Three moving lines leave plugs under our hanging robot and swing over to one arm. We need a bracket that takes their pull and whip before it reaches the plugs.

It hangs from a flat aluminium underside, 20 mm thick, which may be tapped. The datum is a point on that flat, 63 mm from the robot's vertical axis. From there x points toward the arm's shoulder, y down and z toward the robot's axis. The flat is a disc of 63 mm radius about z = 63.

The lines are 7, 6 and 6 mm thick and run along x, side by side in height around y = 87, with their middles at z = 6 to 7. Two 7.6 mm cable ties hold them at x = 92 and x = 114. An air fitting, 15 mm across, hangs at x = −10, z = 46.

The free span weighs under 0.1 kg and sees up to 10 g, so allow 10 N in any direction. Dry hall; 150 a year.

The ties sit 87 mm below the seat and up to 114 mm to one side, so the bracket has to reach down and across. One piece of 3 mm steel sheet does both with a single bend: a foot on the flat and an upright web below it.

The web runs down at 45° as a band 36 mm wide, then ends in a level tongue 26 mm wide. Notches 8.5 mm long and 2 mm deep in both edges keep the 7.6 mm ties from sliding.

A sideways 10 N at the outer tie bends the band with about 1 N m at its upper end. That is 19 MPa, so sheet of this thickness is ample.

The foot reaches 28 mm in z and stays clear of the air fitting. Its two holes for M6 are 32 mm apart and 19 mm from the web's outer face, which keeps the screw heads off the bend radius. Laser cutting makes the outline and notches in one pass. It leaves every edge square, and the moving lines could chafe on the tongue's end, 12 mm past the outer tie. So the end's edge on their side is filed to a 1 mm radius, round both corners as far as the outer notches.

CAD program (FreeCAD, mm):

```python
"""Cable bracket. It takes all pull and whip of the three moving lines off their plugs. Its foot is bent up from the web, and seats on y = 0."""

import math

import FreeCAD as App
import Part
from FreeCAD import Vector

CLEAR = {3: 3.4, 4: 4.5, 5: 5.5, 6: 6.6, 8: 9, 10: 11}
BRACKET_T = 3.04
BRACKET_W = 56
BRACKET_FOOT = 28
BRACKET_BEND = 3.5
BRACKET_CORNER = 4
BRACKET_HOLES = ((-16, 19), (16, 19))
BRACKET_SCREW = 6
TONGUE_DOWN, TONGUE_W, TONGUE_ROOT, TONGUE_END, TONGUE_TIES, TONGUE_NOTCH = 87, 26, (50, 75), 126, (92, 114), (8.5, 2)  # it points at the shoulder axis
TONGUE_ROUND = 1  # on the end's edge, so that it can't chafe the moving lines


def bracket_web():
    """From the bend down to the tongue, which is notched for two ties: x toward the shoulder axis, y down from the seat."""
    half, start, (low, high), (heel, root) = BRACKET_W / 2, BRACKET_BEND + BRACKET_T, (TONGUE_DOWN + TONGUE_W / 2, TONGUE_DOWN - TONGUE_W / 2), TONGUE_ROOT
    points = [(-half, start), (half, start), (half, high - root + half), (root, high), (TONGUE_END, high), (TONGUE_END, low), (heel, low), (-half, low - heel - half)]
    outline = Part.makePolygon([Vector(x, y, 0) for x, y in points + points[:1]])
    web = Part.Face(outline).extrude(Vector(0, 0, BRACKET_T))
    corners = [e for e in web.Edges if abs(e.CenterOfMass.z - BRACKET_T / 2) < 0.01 and e.CenterOfMass.y > start + 1]
    web = web.makeFillet(BRACKET_CORNER, corners)
    width, depth = TONGUE_NOTCH
    notches = [Part.makeBox(width, 2 * depth, BRACKET_T + 2, Vector(x - width / 2, y - depth, -1)) for x in TONGUE_TIES for y in (low, high)]
    return web.cut(notches)


web, half, start = bracket_web(), BRACKET_W / 2, BRACKET_BEND + BRACKET_T


def bend_arc(radius, first, last):
    """A quarter of the bend, from first to last, about its axis."""
    middle = start - radius * math.sqrt(0.5)
    return Part.Arc(first, Vector(-half, middle, middle), last).toShape()


outer_top, outer_foot, outer_web = Vector(-half, 0, BRACKET_FOOT), Vector(-half, 0, start), Vector(-half, start, 0)
inner_web, inner_foot, inner_top = Vector(-half, start, BRACKET_T), Vector(-half, BRACKET_T, start), Vector(-half, BRACKET_T, BRACKET_FOOT)
profile = Part.Wire([
    Part.makeLine(outer_top, outer_foot),
    bend_arc(start, outer_foot, outer_web),
    Part.makeLine(outer_web, inner_web),
    bend_arc(BRACKET_BEND, inner_web, inner_foot),
    Part.makeLine(inner_foot, inner_top),
    Part.makeLine(inner_top, outer_top),
])
foot = Part.Face(profile).extrude(Vector(BRACKET_W, 0, 0))
bracket = web.fuse(foot).removeSplitter()

foot_corners = [e for e in bracket.Edges if e.CenterOfMass.z > BRACKET_FOOT - 0.01 and abs(e.CenterOfMass.x) > half - 0.01]
bracket = bracket.makeFillet(BRACKET_CORNER, foot_corners)
tongue_edge = [e for e in bracket.Edges if e.CenterOfMass.x > TONGUE_END - 0.01 and e.CenterOfMass.z > BRACKET_T - 0.01]
bracket = bracket.makeFillet(TONGUE_ROUND, tongue_edge)  # runs on round both corners to the notches

for x, z in BRACKET_HOLES:
    bracket = bracket.cut(Part.makeCylinder(CLEAR[BRACKET_SCREW] / 2, 3 * BRACKET_T, Vector(x, -BRACKET_T, z), Vector(0, 1, 0)))

result = bracket
Part.show(result)
```
